Two lifting arms stand on either side of a pipe handler's boom and must move as one. This cross member links them below the boom. Its ends meet two 80 mm square struts that rise outward at 52.3° to the horizontal; the centre lines cross 520 mm each side of the middle. Two 60 mm square posts come down on to its top, 450 mm each side of the middle. With the boom lowered, the member leans 5.7° about its own length, as the arms do, and there is room from 57 mm below its centre line, where its ends lie over the skid's runners, to 140 mm above. A side load of 4 kN at the boom's head, 8.3 m from the arms' feet, puts at most 8 kN m of sideways bending into each end. We need 24 a year, for outdoor use.

The bending is sideways while the room is limited in height, so a square tube serves both. I take 80 × 80 × 6 box section in S355, the size of the struts, so that the walls meet all round at the joints. Its modulus is about 39 cm³, and 8 kN m gives about 205 N/mm².

The piece is sawn, welded in and painted. Each end is mitred at half the strut's angle, 26.15° from square, so that both cut faces have the same outline. The centre line is 1,040 mm long; the lower face is longer than the upper, as the struts rise outward.

Leaning by 5.7°, the 80 mm tube reaches 43 mm below and above its centre line, which leaves 14 mm below and 97 mm above with the boom down. The posts land on the flat top and need no holes or notches.

CAD program (CadQuery, mm):

```python
"""Tie beam. x runs along the centre line from one end, 520 from the middle; z points up."""

import math
import cadquery as cq


def box(w, h, wall):
    return {"w": w, "h": h, "wall": wall, "r": 1.5 * wall}


SHS_80 = box(80, 80, 6)
DEEP_BOX = box(60, 200, 8)
TIE_DROP = 320
TIE_CORNER = 520
TIE_END = 690


def slope(run, rise):
    return math.degrees(math.atan2(rise, run))


TIE_RISE = TIE_DROP - DEEP_BOX["h"] / 2
TIE_SLOPE = slope(TIE_END - TIE_CORNER, TIE_RISE)
section = SHS_80
length = 2 * TIE_CORNER

w, h, wall, r = section["w"], section["h"], section["wall"], section["r"]
spare = 2 * h


def rounded_bar(w, h, r):
    return (
        cq.Workplane("YZ", origin=(-spare, 0, 0))
        .rect(w, h)
        .extrude(length + 2 * spare)
        .edges("|X")
        .fillet(r)
    )


piece = rounded_bar(w, h, r).cut(rounded_bar(w - 2 * wall, h - 2 * wall, r - wall))

# mitred ends, longest along the underside
lean = h * math.tan(math.radians(TIE_SLOPE / 2))
mitres = (
    cq.Workplane("XZ")
    .polyline([(-lean, -h), (length + lean, -h), (length - lean, h), (lean, h)])
    .close()
    .extrude(w, both=True)
)

result = piece.intersect(mitres)
```
